This piece joins two wing servos to the frame of a flapping-wing robot of about 300 g. Ten are needed a year. Datum: midway between the output axes, on the servo flanges' rear face; x left, y to the tail, z up.

- Servos: axes at x = ±20, z = 0. Cases are 20.5 wide and 40.5 high, centred at z = −10, and reach y = 16.5. Flange holes at x = ±15 and ±25, z = 14 and −34.
- Each servo must come out sideways. Its torque peaks at 2 N m.
- The board housing bears on the back at the two lower inner holes, and its own threads take those screws.
- Spine: 5 mm square tube, starting at (0, −8, −6) and falling 15° to the tail.
- Two 1.5 mm antennae start at x = ±1.5, y = −20, z = −6, swept 42° forward and rising 3.5°.
- A 1.2 mm rod lies along y from 4 to 14, at x = 1.9, z = 0.5.
- Turning servo arms leave 8 mm each side of the middle between y = −12 and −18.

Sockets at three odd angles and a yearly ten point to a PA12 powder print. The plate is 3 mm thick, with a web between the servos and a bar above and below, so each side is an open fork. A servo slides in from the side with 0.5 mm round its case.

The 2 N m reaches the bars as push and pull along them: 2000 / 48 = 42 N, which 6.5 × 3 mm carries easily. Two slots lighten the web. Six screw holes have bosses that make them 8 mm deep, with 2.3 mm pilots for tapping screws. The two lower inner ones are 3.2 mm clearance holes, since the housing takes those threads.

The spine sits in a blind socket 28 mm deep. Eight small lands crush to centre it and leave room for glue. A nose 9 mm wide passes between the servo arms and holds the antennae in drilled sockets 9 mm deep. The thin rod drops into a cradle that is open at the top.

The model, in FreeCAD:

```python
"""Servo bracket. Holds both servos side by side on the spine's nose, each in a fork, and the antennae and the back rod."""

import math
import FreeCAD as App
import Part
from FreeCAD import Vector

AXIS_X = 20  # each flap axis from the middle
SIDES = 1, -1
GLUE_GAP = 0.1
CAP_GAP = 0.3
SLEEVE_WALL, LEAD_IN, PRINT_UNDER = 1.2, 0.3, 0.05  # sockets and eyes are printed so much under size, and drilled
M3_CLEAR = 3.2
TAPPING = 2.9
TAPPING_PILOT = 2.3

SERVO_L = 40.5
SERVO_W = 20.5
SERVO_Z = -10
SERVO_HOLES = (10, 48)
SPINE = 5
SPINE_SLOPE = 15
SPINE_START = Vector(0, -8, -6)
SQUARE_WALL = 1.2
SPINE_GAP, SPINE_LAND, SPINE_LAND_AT = 0.5, 0.8, 1.5  # the spine bottoms in a blind socket at each end, where eight crush lands centre it and leave room for the glue
BRACKET_T, SERVO_PLAY, SCREW_BOSS_D, SCREW_BOSS_H = 3, 1, 6, 8  # each servo slides into its fork from the side, with half the play on each side of its case
BRACKET_SLEEVE, BRACKET_SLOTS = 28, [(7.5, 11, 5), (-21.5, 11, 15)]  # slots: height of the middle, width, height
NOSE, NOSE_Z, NOSE_ROUND = (9, 25, 9), -5.5, 3
ANTENNA_D = 1.5
ANTENNA_DEPTH = 9
ANTENNA_START = (1.5, -20, -6)
ANTENNA_SWEEP = 42
ANTENNA_RISE = 3.5
BACK_ROOT, BACK_D, BACK_DEPTH = (4, 0.5), 1.2, 10  # the back rod runs from a cradle on the bracket to the tail, against the right side of the body's cloth, which stands at x = 2.5
SPINE_LINE = App.Placement(SPINE_START, App.Rotation(Vector(1, 0, 0), -90 - SPINE_SLOPE))
FORWARD = App.Rotation(Vector(1, 0, 0), 90)  # turns z to -y, and y to z
SERVO_SCREWS = [(i * SERVO_HOLES[0] / 2, SERVO_Z + k * SERVO_HOLES[1] / 2) for i in (-1, 1) for k in (-1, 1)]
FLANGE_SCREWS = [(side * AXIS_X + x, z) for side in SIDES for x, z in SERVO_SCREWS]
YOKE_SCREWS = [(x, z) for x, z in FLANGE_SCREWS if abs(x) < AXIS_X and z < SERVO_Z]
BRACKET_SCREWS = [at for at in FLANGE_SCREWS if at not in YOKE_SCREWS]
BACKWARD = Vector(0, 1, 0)


def make_slot(a, b, width, run):
    """A bar with round ends about a and b, extruded along the run."""
    way = (b - a).normalize()
    side = way.cross(run).normalize() * (width / 2)
    end = way * (width / 2)
    outline = [
        Part.LineSegment(a + side, b + side),
        Part.Arc(b + side, b + end, b - side),
        Part.LineSegment(b - side, a - side),
        Part.Arc(a - side, a - end, a + side),
    ]
    return Part.Face(Part.Wire([piece.toShape() for piece in outline])).extrude(run)


def make_rounded_bar(width, height, rounding, length, placement):
    """A bar along the placement's z, with its long edges rounded."""
    bar = Part.makeBox(width, height, length, Vector(-width / 2, -height / 2, 0))
    bar = bar.makeFillet(rounding, [e for e in bar.Edges if abs(e.CenterOfMass.z - length / 2) < 1e-4])
    return bar.transformed(placement.toMatrix())


def make_square(width, z):
    w = width / 2
    return Part.makePolygon([Vector(-w, -w, z), Vector(w, -w, z), Vector(w, w, z), Vector(-w, w, z), Vector(-w, -w, z)])


def make_spine_socket(depth):
    """A blind socket, with two lands on each wall."""
    width = SPINE + SPINE_GAP
    socket = Part.makeBox(width, width, depth, Vector(-width / 2, -width / 2, 0))
    lands = []
    for angle in (0, 90, 180, 270):
        for y in (-SPINE_LAND_AT, SPINE_LAND_AT):
            land = Part.makeBox(SPINE_GAP, SPINE_LAND, depth, Vector(SPINE / 2, y - SPINE_LAND / 2, 0))
            lands.append(land.rotated(Vector(0, 0, 0), Vector(0, 0, 1), angle))
    return socket.cut(lands)


def antenna_seat(side):
    """Where the antenna starts, and the way it leaves."""
    x, y, z = ANTENNA_START
    sweep, rise = math.radians(ANTENNA_SWEEP), math.radians(ANTENNA_RISE)
    way = Vector(side * math.cos(rise) * math.cos(sweep), -math.cos(rise) * math.sin(sweep), math.sin(rise))
    return Vector(side * x, y, z), way


web = 2 * AXIS_X - SERVO_W - SERVO_PLAY
cradle = Vector(SPINE / 2 - BACK_D / 2, BACK_ROOT[0] + BACK_DEPTH / 2, BACK_ROOT[1])

# plate
plate = Part.makeBox(web, BRACKET_T, SERVO_HOLES[1], Vector(-web / 2, 0, SERVO_Z - SERVO_HOLES[1] / 2))
reach = AXIS_X + SERVO_HOLES[0] / 2
flanges = []
for k in (-1, 1):
    z = SERVO_Z + k * SERVO_HOLES[1] / 2
    flanges.append(make_slot(Vector(-reach, 0, z), Vector(reach, 0, z), SERVO_HOLES[1] - SERVO_L - SERVO_PLAY, BACKWARD * BRACKET_T))
plate = plate.fuse(flanges).removeSplitter()
corners = [e for e in plate.Edges if abs(e.CenterOfMass.y - BRACKET_T / 2) < 1e-4 and abs(e.CenterOfMass.x) < AXIS_X / 2]
plate = plate.makeFillet(SERVO_PLAY, corners)
for z, width, height in BRACKET_SLOTS:
    plate = plate.cut(make_rounded_bar(width, height, 2, BRACKET_T, App.Placement(Vector(0, BRACKET_T, z), FORWARD)))
plate = plate.makeChamfer(LEAD_IN, [e for e in plate.Edges if abs(e.CenterOfMass.y) < 1e-4])

# screw bosses
bosses = [
    Part.makeCylinder(SCREW_BOSS_D / 2, SCREW_BOSS_H - BRACKET_T, Vector(x, BRACKET_T, z), BACKWARD)
    for x, z in BRACKET_SCREWS
]

# nose
nose = make_rounded_bar(NOSE[0], NOSE[2], NOSE_ROUND, NOSE[1], App.Placement(Vector(0, 1, NOSE_Z), FORWARD))
nose = nose.makeFillet(NOSE_ROUND - 1, [e for e in nose.Edges if abs(e.CenterOfMass.y - (1 - NOSE[1])) < 1e-4])

# spine sleeve
sleeve = make_rounded_bar(
    SPINE + SPINE_GAP + 2 * SQUARE_WALL,
    SPINE + SPINE_GAP + 2 * SQUARE_WALL,
    SQUARE_WALL,
    BRACKET_SLEEVE + SQUARE_WALL,
    SPINE_LINE * App.Placement(Vector(0, 0, -SQUARE_WALL), App.Rotation()),
)

# back rod's cradle
front, rear, top = BRACKET_T / 2, BACK_ROOT[0] + BACK_DEPTH, cradle.z + BACK_D
spine_z = SPINE_START.z - (front - SPINE_START.y) * math.tan(math.radians(SPINE_SLOPE))
half = BACK_D / 2 + SLEEVE_WALL
block = Part.Face(Part.makePolygon([
    Vector(cradle.x - half, y, z)
    for y, z in [(front, spine_z), (rear, top - 3 * BACK_D), (rear, top), (front, top), (front, spine_z)]
])).extrude(Vector(2 * half, 0, 0))

# antenna sleeves
antennae = []
for side in SIDES:
    start, way = antenna_seat(side)
    antennae.append(Part.makeCylinder(ANTENNA_D / 2 + SLEEVE_WALL, ANTENNA_DEPTH, start, way))

bracket = plate.fuse(bosses + [nose, sleeve, block] + antennae).removeSplitter()

# screw holes
pilot, sink = TAPPING_PILOT / 2, TAPPING / 2 + 0.1
for x, z in BRACKET_SCREWS:
    bracket = bracket.cut(Part.makeCylinder(pilot, SCREW_BOSS_H, Vector(x, 0, z), BACKWARD))
    bracket = bracket.cut(Part.makeCone(sink, pilot, sink - pilot, Vector(x, 0, z), BACKWARD))
for x, z in YOKE_SCREWS:
    bracket = bracket.cut(Part.makeCylinder(M3_CLEAR / 2, BRACKET_T, Vector(x, 0, z), BACKWARD))

# a trough for the back rod, open upward
width, length = BACK_D + CAP_GAP, BACK_DEPTH + 3 * CAP_GAP
bottom = Vector(cradle.x, cradle.y + CAP_GAP - length / 2, cradle.z)
bracket = bracket.cut(make_slot(bottom, bottom + Vector(0, 0, 2 * width), width, BACKWARD * length))

# spine socket and its lead-in
bracket = bracket.cut(make_spine_socket(BRACKET_SLEEVE).transformed(SPINE_LINE.toMatrix()))
mouth = Part.makeLoft([
    make_square(SPINE, BRACKET_SLEEVE - 2 * LEAD_IN),
    make_square(SPINE + 4 * LEAD_IN, BRACKET_SLEEVE),
], True)
bracket = bracket.cut(mouth.transformed(SPINE_LINE.toMatrix()))

# antenna sockets, each with a countersink in its mouth
bore = (ANTENNA_D + GLUE_GAP - PRINT_UNDER) / 2
for side in SIDES:
    start, way = antenna_seat(side)
    bracket = bracket.cut(Part.makeCylinder(bore, ANTENNA_DEPTH, start, way))
    bracket = bracket.cut(Part.makeCone(bore, bore + LEAD_IN, LEAD_IN, start + way * (ANTENNA_DEPTH - LEAD_IN), way))

result = bracket
Part.show(result)
```
